Behind the window of an instrument, a round display board needs a tidy front that hides its parts and carries a stuck-on label. Sizes are from the board's centre and front face.

- Board: 80 mm across. Three M3 pan-head screws, heads 5.6 x 2.4, pass through the part and the board on a 35 mm radius at 90, 215 and 325°.
- LCD: 40 x 32 and 4.5 high, centred 2 mm above the middle. Its visible area is 36 x 26.
- Three key buttons, 3.5 mm across and 8 high, at 20.5 mm below the middle and 12 mm apart. They must stand at least 1 mm proud of the label, which is 0.25 mm thick.
- A metal ring with a 66 mm bore lies 7.9 mm in front of the board; the room round it is 88 mm across.
- Indoors, up to about 70 °C. 2,000 a year.

A shallow cap does all of this in one moulding, and 2,000 a year repays the tool. ABS keeps its shape at 70 °C.

The face stands 6.5 mm above the board. That leaves 0.5 mm over the LCD below the 1.5 mm wall, 1.4 mm to the metal ring, and the buttons 1.25 mm proud of the label.

Screwing through the face itself would bend it, as there is 5 mm of air behind it. Each screw therefore sits in a well whose 1.5 mm floor rests on the board. The heads end 2.6 mm below the face. The wells are 6.4 mm wide at the floor and merge with the skirt, which stiffens both.

The screen opening is 36 x 26, so the face covers the LCD's edges. The key holes are 4.6 mm, so a button cannot bind. Skirt and wells taper along the pull, and the walls stay between about 1.3 and 2.2 mm to limit sink marks.

The model, in build123d:

```python
"""Bezel."""

from math import cos, radians, sin
from build123d import *

POST_R = 35
FRONT_POSTS = [(POST_R * cos(radians(a)), POST_R * sin(radians(a))) for a in (90, 215, 325)]  # uneven, so boards fit one way
BOARD_D = 80
BOARD_HOLE = 3.2
LCD_Y = 2
SCREEN_W = 36
SCREEN_H = 26
KEYS = [(x, -20.5) for x in (-12, 0, 12)]
KEY_HOLE = 4.6
BEZEL_H = 6.5
BEZEL_WALL = 1.5
WELL_D = 6.4
UP = (Align.CENTER, Align.CENTER, Align.MIN)


def panel_openings():
    with BuildSketch(mode=Mode.PRIVATE) as openings:
        with Locations((0, LCD_Y)):
            RectangleRounded(SCREEN_W, SCREEN_H, 1.5)
        with Locations(KEYS):
            Circle(KEY_HOLE / 2)
    return openings.sketch


inner = BOARD_D / 2 - BEZEL_WALL
with BuildPart() as bezel:
    Cone(BOARD_D / 2 + 0.5, BOARD_D / 2 + 0.2, BEZEL_H, align=UP)
    Cone(inner + 0.3, inner, BEZEL_H - BEZEL_WALL, align=UP, mode=Mode.SUBTRACT)
    with Locations(FRONT_POSTS):  # wells for the screws
        Cone(WELL_D / 2 + BEZEL_WALL - 0.3, WELL_D / 2 + BEZEL_WALL, BEZEL_H, align=UP)
        Hole(BOARD_HOLE / 2 + 0.1)
        with Locations((0, 0, BEZEL_WALL)):
            Cone(WELL_D / 2, WELL_D / 2 + 0.2, BEZEL_H - BEZEL_WALL, align=UP, mode=Mode.SUBTRACT)
    extrude(panel_openings(), BEZEL_H, mode=Mode.SUBTRACT)

result = bezel.part
```
